A drone's camera needs a clear front that keeps out dust and grass and leaves the picture as sharp as before; 100,000 a year. The camera module has a fixed focus, and its lens barrel, 7 mm across, ends in a flat face that is the datum. In front of it is a frame with a bore of 6.55 mm. The frame's inner ring ends 1.7 mm ahead of the datum and its outer rim 2.2 mm ahead. The window should look like a domed lens from outside, but must not stand proud of the rim, where it would be scratched when the camera faces the ground.

A dome with a flat back would act as a lens and upset the fixed focus. This one is hollow. Its outside has a radius of 7.66 mm and its inside 7.30 mm; the difference, 1.1 mm × (1 − 1/1.49) = 0.36 mm, cancels the power of an acrylic shell 1.1 mm thick.

Acrylic is clear and moulds to a polished surface with no later work.

The window is 6.4 mm across, with 0.075 mm round it for adhesive, except at the gate. A thin skirt behind the dome gives the bond its height and ends 0.2 mm short of the lens barrel. The crown reaches 2.0 mm, so the frame's rim protects it by 0.2 mm.

The gate is at the side, outside the view. A flat 0.45 mm deep gives its scar room inside the bore. The gap there is 0.525 mm, and the flat also cuts through the last 0.16 mm of the skirt, over a width of 1.5 mm. Dust would get in this way, so the gap at the flat must be filled with adhesive too, thick enough not to run in behind the dome.

The model, in build123d:

```python
"""Camera window. A dome without power: its inside is hollow by as much as cancels its outside, so that the module keeps its focus.
The end of the lens barrel is z = 0, and the window looks toward -z."""

import math
from build123d import *

GATE_FLAT = 0.45
WINDOW_D = 6.4
WINDOW_T, WINDOW_SAG, ACRYLIC = 1.1, 0.7, 1.49  # the window's thickness and rise, and its refractive index

r, apex = WINDOW_D / 2, -2.0
outer = (r**2 + WINDOW_SAG**2) / (2 * WINDOW_SAG)
inner, clear = outer - WINDOW_T * (1 - 1 / ACRYLIC), r - 0.4
rim = apex + WINDOW_T + inner - math.sqrt(inner**2 - clear**2)
with BuildPart() as part:
    with BuildSketch(Plane.XZ):
        with BuildLine():
            Line((0, apex), (0, apex + WINDOW_T))
            TangentArc((0, apex + WINDOW_T), (clear, rim), tangent=(1, 0))
            Polyline((clear, rim), (clear + 0.05, -0.2), (r, -0.2), (r, apex + WINDOW_SAG))
            TangentArc((0, apex), (r, apex + WINDOW_SAG), tangent=(1, 0))
        make_face()
    revolve(axis=Axis.Z)
    split(bisect_by=Plane.YZ.offset(r - GATE_FLAT), keep=Keep.BOTTOM)

result = part.part
```
